Under the foot bar of a therapy machine's footrest lies a small pedal that unlocks the footrest. A shoe resting on the bar must not press it by accident. This part shields the pedal from above. The bar's middle is a steel collar of 40 mm diameter and 130 mm length. Measured from the collar's axis with the footrest's arm upright, the pedal's top edge lies 10 mm lower and its tread 36.5 mm toward the patient; the pedal is 80 mm wide and must stay free to the toe from below. In the worst case a foot puts the full 1,000 N on the guard's edge. Shoes scuff it daily. 120 a year.

A short lip that runs on from the top of the collar is enough, because the foot comes from above and the toe from below. It is a flat piece of 4 mm S235, laser-cut 90 mm wide and 24 mm long, and welded to the collar. A width of 70 mm would fall short: it would leave 5 mm of the pedal bare at each end, where the edge of a shoe could still press it. At 90 mm the guard reaches 5 mm past the pedal at each end, and the collar still runs on 20 mm beyond it on either side.

Set 22° downward, its upper face lies on a tangent to the collar, but starts 12 mm beyond the point where that touches. The weld fills the groove between, which is 4 mm deep at the plate, and is ground flush, so a sole slides over it without catching. The edge ends about 41 mm from the collar's axis, 4 mm beyond the tread, and some 11 mm above the pedal's top, which leaves the pedal free to move.

With 1,000 N on the edge the weld line sees 1,000 × 0.024 = 24 N m. A strip 90 mm wide and 4 mm thick has 240 mm³, so the stress is 100 MPa, about 43% of yield. The two outer corners are rounded to 4 mm for shoes and shins.

The model, in OpenSCAD:

```openscad
/* Pedal guard. Runs on from the top of the collar, and keeps a foot on the bar off the pedal.

Drawn flat, before it is tilted by 22° about the collar's axis: x = 0 lies on that axis, and z = 0, the underside, 16 above it. */

$fn = 96;

function leg(hypotenuse, other) = sqrt(hypotenuse ^ 2 - other ^ 2);

HEAD_TUBE_D = 40;  // the collar
GUARD_W = 90;  // 5 past the pedal at each end
GUARD_REACH = 36;
GUARD_T = 4;
HEAD_R = HEAD_TUBE_D / 2;
CORNER_R = 4;

root = leg(HEAD_R, HEAD_R - GUARD_T);

module outline() {
    hull() {
        translate([root, -GUARD_W / 2])
            square([GUARD_REACH - CORNER_R - root, GUARD_W]);
        for (side = [-1, 1])
            translate([GUARD_REACH - CORNER_R, side * (GUARD_W / 2 - CORNER_R)])
                circle(r = CORNER_R);
    }
}

module guard() {
    linear_extrude(height = GUARD_T)
        outline();
}

guard();
```
